The controller of a microphone mount hangs under a 20 mm slotted rail in a two-part housing, and this is the upper part. From the housing's centre at its seam, z up, the rail runs along y at x = -18 mm, ends at y = 18 mm, has its underside at z = 15.5 mm and takes M5 screws in its slot; carriage screws pass at z = 14.3 mm. The 47.5 x 99 mm board's top face is at z = -4 mm. The lower part reaches up past the seam with a lip, 1 mm thick and 1.5 mm high, 1.2 mm in from the outside, and with a key, 12 mm wide and 6 mm high, in the middle of the -y end. Plugs enter the +x side at y = -27 mm (10.6 x 8.5 mm, centred at z = -2.7) and y = 30 mm (11 mm, z = 2.5); a 3.5 mm button is in the -x side at (4.5, 0) in y and z, and a lamp lies under (14.5, -27) in x and y. Leads, two of them 5 mm harnesses, leave upward; one gets pulled. The board's heat must escape without a fan. 500 a year.

I mould it in ABS with 2.2 mm walls and 3 degrees of draft. All side openings run down to the seam, so the mould opens straight, without slides. Nine vents 1.6 mm wide share one side with the button's hole.

- **Hanging:** two pads stand 3 mm above the 12.5 mm high lid and bear on both sides of the rail's slot. Pockets from inside leave a 3 mm seat under each M5 screw's head. The rest of the lid stays 1.8 mm under the passing screws.
- **Board:** six bosses, 14.3 mm long, reach down from the ceiling to its top face. Two hold the board alone, so it stays put with the housing open. Four take the screws that close it.
- **Leads:** a 12 x 19 mm opening lets them out with their plugs. The harness that gets pulled is tied to a tab beside it, 6 mm long inside, so the pull doesn't reach the board.
- **Lamp:** a 3 mm hole grips a pressed-in light pipe.

The part in FreeCAD (millimetres):

```python
"""Box top."""

import math

import FreeCAD as App
import Part
from FreeCAD import Vector

SHEET = 2.28  # 0.090 inch
M5_CLEAR = 5.5
BOX_WIDTH, BOX_LENGTH, BOX_HALF, BOX_WALL = 54, 106, 12.5, 2.2
BOX_DRAFT, BOX_CORNER, BOX_EDGE, BOX_COVE = 3, 3.5, 1.5, 0.6
BOX_X = 18
BOX_PAD_SIZE, BOX_PAD_X, BOX_PAD, BOX_SCREWS_Y = (16, 14), -16.8, 3, (-32, 8)  # the pads bear on both lands of the rail
PAD_POCKET_SIZE, PAD_POCKET_X, PAD_SEAT = (12.4, 10.4), -17, 3
LIP, LIP_HEIGHT, LIP_PLAY = 1, 1.5, 0.1
KEY_WIDTH, KEY_THICK, KEY_HEIGHT, KEY_DRAFT = 12, 2.1, 6, 1.5  # turned round, the bottom stops on it 4.4 short of the seam
VENT_PITCH, VENT_COUNT, VENT_WIDTH, VENT_LENGTH = 9, 10, 1.6, 13
VENTS_Y = [(k - (VENT_COUNT - 1) / 2) * VENT_PITCH for k in range(VENT_COUNT)]
BUTTON_Y, BUTTON_HOLE = VENTS_Y[5], 4.2
BUTTON_AXIS = 4
BOSS_X = 19
BOSS_Y = 45
BOSS_D = 6
BOSS_PILOT, BOSS_HOLE = 2.4, 13.5
BOARD_SCREWS = [(BOSS_X, -36.5), (-BOSS_X, 36.5)]
USB_Y, USB_AXIS, USB_PORT = -27, 1.3, (11.5, 8.8)  # for a USB micro-B plug's body, 10.6 x 8.5 at most
LAMP_X = 14.5
LAMP_D = 3
JACK_Y, JACK_PORT, JACK_AXIS = 30, (11.5, 11.5), 6.5  # the plug's body passes the wall
EXIT_X, EXIT_Y, EXIT_SIZE, EXIT_PITCH = 15, -4.5, (12, 19), 6
BOARD = 1.6
BOARD_Z = -BUTTON_AXIS - BOARD  # the button's plunger lies on the seam
HARNESS_D = 5
TAB_SIZE, TAB_Y = (HARNESS_D, SHEET, 6), EXIT_Y - EXIT_PITCH - (HARNESS_D + SHEET) / 2  # the harness that gets pulled is tied to it


def both_sides(points):
    """An outline that is symmetric about Y, from its right half."""
    return [*points, *[(-x, y) for x, y in reversed(points)]]


def rounded_rectangle(width, length, corner, centre):
    """A wire parallel to XY; with no corner radius, a plain rectangle."""
    x, y = width / 2 - corner, length / 2 - corner
    corners = [centre + Vector(a * x, b * y, 0) for a, b in ((1, 1), (-1, 1), (-1, -1), (1, -1))]
    if not corner:
        return Part.makePolygon(corners + corners[:1])
    arcs = [Part.makeCircle(corner, p, Vector(0, 0, 1), 90 * k, 90 * k + 90) for k, p in enumerate(corners)]
    edges = []
    for k, arc in enumerate(arcs):
        before = arcs[k - 1]
        edges.append(Part.makeLine(before.valueAt(before.LastParameter), arc.valueAt(arc.FirstParameter)))
        edges.append(arc)
    return Part.Wire(edges)


def tapered_block(size, corner, height, taper, centre):
    """A block on a rounded rectangle, which narrows by taper degrees on each side; a negative height goes down."""
    width, length = size
    inset = abs(height) * math.tan(math.radians(taper))
    base = rounded_rectangle(width, length, corner, centre)
    end = rounded_rectangle(
        width - 2 * inset, length - 2 * inset, corner - inset if corner else 0, centre + Vector(0, 0, height)
    )
    return Part.makeLoft([base, end], True, True)


def box_body(inset=0, height=None):
    """One half of the box, standing on its seam; with an inset, the room inside it."""
    rise = height or BOX_HALF - inset
    size = (BOX_WIDTH - 2 * inset, BOX_LENGTH - 2 * inset)
    body = tapered_block(size, BOX_CORNER - inset, rise, BOX_DRAFT, Vector(0, 0, 0))
    if not height:
        rim = [e for e in body.Edges if e.CenterOfMass.z > rise - 0.01]
        body = body.makeFillet(BOX_COVE if inset else BOX_EDGE, rim)
    return body


def seam_window(x, y, width, low, high, draft, corner=0):
    """An opening across the seam, which narrows by draft on each side as it leaves it."""
    depth = BOX_WALL + 1
    outline = both_sides([(width / 2 - draft, low), (width / 2, 0), (width / 2 - draft, high)])
    points = [Vector(x - depth, y + u, v) for u, v in outline]
    window = Part.Face(Part.makePolygon(points + points[:1])).extrude(Vector(2 * depth, 0, 0))
    if corner:
        edges = [e for e in window.Edges if e.BoundBox.XLength > depth and abs(e.CenterOfMass.z) > 0.1]
        window = window.makeFillet(corner, edges)
    return window


def box_openings():
    """Vents and the holes for button, USB plug and supply plug. All lie across the seam, so that the moulds need no slides."""
    openings = [
        seam_window(-BOX_WIDTH / 2, y, VENT_WIDTH, -VENT_LENGTH / 2, VENT_LENGTH / 2, 0.1)
        for y in VENTS_Y
        if y != BUTTON_Y
    ]
    depth = BOX_WALL + 1
    openings.append(
        Part.makeCylinder(BUTTON_HOLE / 2, 2 * depth, Vector(-BOX_WIDTH / 2 - depth, BUTTON_Y, 0), Vector(1, 0, 0))
    )
    for y, axis, (width, height), corner in ((USB_Y, USB_AXIS, USB_PORT, 1.2), (JACK_Y, JACK_AXIS, JACK_PORT, 3)):
        middle = BOARD_Z + BOARD + axis
        openings.append(
            seam_window(BOX_WIDTH / 2, y, width, middle - height / 2, middle + height / 2, 0.15, corner)
        )
    return openings


def box_top_skin():
    pads = [
        tapered_block(BOX_PAD_SIZE, 2, BOX_PAD, BOX_DRAFT, Vector(BOX_PAD_X, y, BOX_HALF)) for y in BOX_SCREWS_Y
    ]
    return box_body().fuse(pads).removeSplitter()


BOSSES = [(a * BOSS_X, b * BOSS_Y) for a in (-1, 1) for b in (-1, 1)]
KEY_Y = BOX_WALL - LIP - LIP_PLAY - BOX_LENGTH / 2

ceiling = BOX_HALF - BOX_WALL
top = box_top_skin()
top = top.cut(box_body(BOX_WALL))
top = top.cut(box_body(BOX_WALL - LIP - LIP_PLAY, LIP_HEIGHT + LIP_PLAY))
key_slot = tapered_block(
    (KEY_WIDTH + 0.4, 2 * KEY_THICK), 0, KEY_HEIGHT + 0.3, KEY_DRAFT, Vector(0, KEY_Y + LIP_PLAY + KEY_THICK, 0)
)
top = top.cut(key_slot)
top = top.cut(box_openings())
pockets = [
    tapered_block(PAD_POCKET_SIZE, 1, BOX_WALL + BOX_PAD - PAD_SEAT, BOX_DRAFT, Vector(PAD_POCKET_X, y, ceiling))
    for y in BOX_SCREWS_Y
]
top = top.cut(pockets)

boss_height = ceiling - BOARD_Z - BOARD
boss_root = BOSS_D / 2 + boss_height * math.tan(math.radians(1))
pilot_end = BOSS_PILOT / 2 - BOSS_HOLE * math.tan(math.radians(0.6))
boss_feet = [Vector(x, y, BOARD_Z + BOARD) for x, y in BOSSES + BOARD_SCREWS]
top = top.fuse([Part.makeCone(BOSS_D / 2, boss_root, boss_height, p) for p in boss_feet]).removeSplitter()
top = top.cut([Part.makeCone(BOSS_PILOT / 2, pilot_end, BOSS_HOLE, p) for p in boss_feet])

holes = [Part.makeCylinder(M5_CLEAR / 2, 3 * BOX_HALF, Vector(-BOX_X, y, -BOX_HALF)) for y in BOX_SCREWS_Y]
holes.append(Part.makeCylinder(LAMP_D / 2, 3 * BOX_HALF, Vector(LAMP_X, USB_Y, -BOX_HALF)))
top = top.cut(holes)

top = top.cut(tapered_block(EXIT_SIZE, 2, -BOX_WALL, -BOX_DRAFT, Vector(EXIT_X, EXIT_Y, BOX_HALF)))
tab = tapered_block(TAB_SIZE[:2], 0, -BOX_WALL - TAB_SIZE[2], 0.6, Vector(EXIT_X, TAB_Y, BOX_HALF))
top = top.fuse(tab).removeSplitter()

result = top
Part.show(result)
```
